Two joints of a robot arm use the same hollow drive, so 40 of this part are needed a year. It holds the motor's stator and the rotor's front bearing behind a strain wave gear. Positions are from the drive's mounting face, along its axis.

- Gear's fixed ring: 60 mm outside, rear face at 38, twelve M3 clearance holes on 54 mm
- Bearing 12 x 21 x 5 mm, from 39 to 44, inner ring 14.9 mm outside
- Stator core 48 mm, from 45.5 to 54.5, to be bonded
- Windings 46 mm outside, 33 mm inside, from 41.5 to 58.5
- Rear cover meets it at 60 with a 48 mm spigot, 1 mm long. Twelve M3 screws run from the cover through to the gear's housing.
- Three motor leads leave sideways near the rear
- Room: 68 mm diameter
- The motor gives 0.55 N m; the gear ring passes up to 54 N m to its housing by clamping

Stator, bearing and gear ring must share one centre, which makes this a turned part, in 6061-T6.

A 2.5 mm deep rim locates on the gear ring's 60 mm outside. Behind it the body is 60 mm across and bored 48.05 mm, which leaves 0.05 mm for the stator's adhesive. The twelve screw holes run through this wall, with 1.3 mm of metal on either side of each. The long screws clamp the gear ring over its whole circle.

The bearing and the winding overlap by 2.5 mm in length. The bearing therefore stands in a boss, and a trough 3 mm deep is milled round it for the winding. This shortens the drive; 3 mm of floor remains under the trough.

A 1 mm lip in front of the bearing takes the rotor's forward thrust. At the rear edge a notch, 6 mm wide and 4.5 mm deep, lets the leads out.

CAD program (FreeCAD, mm):

```python
"""Motor housing 17."""

import math
import FreeCAD as App
import Part
from FreeCAD import Vector

CLEAR = {3: 3.4}
BOND, RING_GRIP = 0.05, 0.01  # play of a bonded seat, grip on a bearing's outer ring
LEAD = 0.3  # lead-in chamfers

# BEARING 6801
ball_d = 21
ball_width = 5
ball_split = 14.9  # outside of the inner ring
ball_seat = ball_d - RING_GRIP

# Strain wave gear, size 17
gear_length = 26.5
spline_d = 60
spline_pcd = 54
screw = 3
screws = 12

# Frameless motor
motor_d = 48
stack = 9
turns = 4  # overhang of the winding
motor_length = stack + 2 * turns

HUB_FLANGE = 1.5
RIM = 2.5
COVER_SPIGOT = 1
LEAD_NOTCH = (6, 4.5)

# z = 0 is the mounting face, and z runs back through gear, motor, brake and encoder.
roller_width = 10
tuck = 3  # how far the rotor's bearings stand inside the winding
cup_at = roller_width + HUB_FLANGE
gear_end = cup_at + gear_length
ball_at = gear_end + 1
motor_at = ball_at + ball_width + 0.5 - tuck
cover_at = motor_at + motor_length + 0.5
waist = spline_d


def corners(profile):
    """A turned section (diameter, z, and a chamfer if the corner has one) as points in the XZ plane."""
    points, out = [Vector(p[0] / 2, 0, p[1]) for p in profile], []
    for k, (point, given) in enumerate(zip(points, profile)):
        if len(given) > 2:
            for other in (points[k - 1], points[(k + 1) % len(points)]):
                out.append(point + (other - point).normalize() * given[2])
        else:
            out.append(point)
    return out


def turned(profile):
    points = corners(profile)
    face = Part.Face(Part.makePolygon(points + [points[0]]))
    return face.revolve(Vector(0, 0, 0), Vector(0, 0, 1), 360)


def circle(pcd, count, start=0):
    angles = [math.radians(start + 360 * k / count) for k in range(count)]
    return [(pcd / 2 * math.cos(a), pcd / 2 * math.sin(a)) for a in angles]


front, end = gear_end - RIM, cover_at + COVER_SPIGOT
core, floor = motor_at + turns, ball_at + ball_width

# As turned: the trough for the winding is milled afterwards.
housing = turned([
    (spline_d, front, LEAD),
    (spline_d + 4, front, LEAD),
    (spline_d + 4, gear_end + 1),
    (waist, gear_end + 3),
    (waist, end, LEAD),
    (motor_d + BOND, end, LEAD),
    (motor_d + BOND, core),
    (motor_d - 1.2, core),
    (motor_d - 1.2, floor),
    (ball_seat, floor, LEAD),
    (ball_seat, ball_at),
    (ball_split + 2.5, ball_at),
    (ball_split + 2.5, gear_end),
    (spline_d, gear_end),
])

trough_base = Vector(0, 0, floor - tuck)
trough = Part.makeCylinder(motor_d / 2 - 0.6, tuck, trough_base).cut(
    Part.makeCylinder(ball_d / 2 + 1.5, tuck, trough_base))
housing = housing.cut(trough).removeSplitter()

# way out for the motor's leads
notch = Part.makeBox(14, LEAD_NOTCH[0], LEAD_NOTCH[1],
                     Vector(waist / 2 - 3 - 14 / 2, -LEAD_NOTCH[0] / 2, end - LEAD_NOTCH[1]))
housing = housing.cut(notch)

holes = [Part.makeCylinder(CLEAR[screw] / 2, end - gear_end, Vector(x, y, gear_end))
         for x, y in circle(spline_pcd, screws, 180 / screws)]
housing = housing.cut(Part.makeCompound(holes)).removeSplitter()

result = housing
Part.show(result)
```
